- Carries and guides one corner of a 20 t rail cart; in two places it also drives.
- Datum: the axle's line and the middle of the wheel seat. The rail's top lies 175 mm below. Its gauge face is 26.5 mm toward the track's middle, and its head is 51 mm wide.
- Flangeway: 50 mm wide, 30 mm deep.
- Axle seat 70.06 mm, with a key 20 × 12 × 100 mm, 7.5 mm deep in the axle. A collar and a spacer, both 80 mm across, touch the hub 60 mm to each side.
- Bearing caps stand 63 mm to each side, and their M10 screw heads, on a 150 mm circle, reach in to 56.6 mm; 210 mm of radius is free.
- Load 87 kN rolling, 107 kN standing, 9 kN sideways, up to 2.1 kN m of torque. 18.5 rpm.
- Dusty halls, joints in the rails. 400 a year.

Rolling load on a narrow rail head governs. If 40 mm of it carries, line contact gives 0.418 × √(2,175 × 206,000 / 175) = 670 MPa, so the wheel is cast in 42CrMo4 and quenched and tempered. Tread, flange and bore are ground afterwards.

The tread is 350 mm across and 90 mm wide. One flange, 22 mm thick and 20 mm high, starts 7.5 mm from the gauge face. Its running side leans 10° and its tip is rounded by 8 mm, to lead it past rail joints.

A 41 mm web joins the 120 mm hub to a rim 45 mm thick. It lies nearer the flange, and the pockets on both sides open outward with about 6° of draft, so the mould needs no core. Six 9 mm holes in the web hold the wheel down for milling.

On the key, 2.1 kN m presses 60 kN / (80 × 4.5 mm) = 167 MPa, even if the press fit helped nothing.

The part in CadQuery (millimetres):

```python
"""Wheel. The axle's line is z, which points away from the track's middle; z = 0 is the middle of the wheel seat."""

import math
import cadquery as cq

TREAD_D, TREAD_W = 350, 90
FLANGE_D, FLANGE_T = 390, 22  # one flange, on the inside
WHEEL_W = TREAD_W + FLANGE_T
RIM_BORE, HUB_D, HUB_L, WHEEL_SEAT = 260, 120, 120, 70
WHEEL_WEB = (10, -31)  # its two faces from the middle, toward the flange so that the mould needs no core
WHEEL_CHAMFER, WHEEL_ROOT_R = 3, 5
FLANGE_TAPER, FLANGE_TIP_R = 10, 8  # degrees off square, and the round that leads it past a rail joint
DRAFT = 2  # degrees; the pockets beside the web get three times this slope
M8_CLEAR = 9
WHEEL_KEY = (20, 12, 100, 7.5, 4.9)
KEY_R = 0.5  # in the corners of keyseats and keyways


def bore_outline(d, low, high, lead=1.0):
    """Corners (radius, z) of a through bore with a lead-in at both ends, from the top down."""
    return [(d / 2 + lead, high), (d / 2, high - lead), (d / 2, low + lead), (d / 2 + lead, low)]


def keyway(key, d, low, high):
    """The room of a key in a hub, toward +x."""
    return (
        cq.Workplane("XY", origin=(0, 0, low))
        .box(d / 2 + key[4], key[0], high - low, centered=(False, True, False))
        .edges("|Z")
        .fillet(KEY_R)
    )


def wheel_casting():
    """The wheel before its bore. The mould parts at the flange's running face."""
    slope, c = math.tan(math.radians(DRAFT)), WHEEL_CHAMFER
    rim, hub, root = WHEEL_W / 2, HUB_L / 2, FLANGE_T - WHEEL_W / 2
    tread, flange = TREAD_D / 2, FLANGE_D / 2
    upper, lower = (
        [
            (HUB_D / 2, s * hub),
            (HUB_D / 2 + 3 * slope * (hub - s * web), web),
            (RIM_BORE / 2 - 3 * slope * (rim - s * web), web),
            (RIM_BORE / 2, s * rim),
        ]
        for s, web in zip((1, -1), WHEEL_WEB)
    )
    tip = (flange, root - (flange - tread) * math.tan(math.radians(FLANGE_TAPER)))
    running = [(tread - c, rim), (tread, rim - c), (tread, root), tip, (flange, c - rim), (flange - c, -rim)]
    web_corners = cq.selectors.BoxSelector(
        (HUB_D / 2, WHEEL_WEB[1] - 1, -1), (RIM_BORE / 2, WHEEL_WEB[0] + 1, 1)
    )
    section = (
        cq.Sketch()
        .polygon([(0, hub), *upper, *running, *lower[::-1], (0, -hub), (0, hub)])
        .vertices(web_corners)
        .fillet(12)
        .reset()
        .vertices(cq.selectors.NearestToPointSelector((tread, root, 0)))
        .fillet(WHEEL_ROOT_R)
        .reset()
        .vertices(cq.selectors.NearestToPointSelector((*tip, 0)))
        .fillet(FLANGE_TIP_R)
        .reset()
    )
    return cq.Workplane("XZ").placeSketch(section).revolve(360, (0, 0, 0), (0, 1, 0))


bore = (
    cq.Workplane("XZ")
    .polyline([(0, HUB_L / 2), *bore_outline(WHEEL_SEAT, -HUB_L / 2, HUB_L / 2), (0, -HUB_L / 2)])
    .close()
    .revolve(360, (0, 0, 0), (0, 1, 0))
)

# they hold it on the mill's plate
web_holes = (
    cq.Workplane("XY", origin=(0, 0, -HUB_L / 2))
    .polarArray((HUB_D + RIM_BORE) / 4, 30, 360, 6)
    .circle(M8_CLEAR / 2)
    .extrude(HUB_L)
)

result = (
    wheel_casting()
    .cut(bore)
    .cut(keyway(WHEEL_KEY, WHEEL_SEAT, -HUB_L / 2, HUB_L / 2))
    .cut(web_holes)
)
```
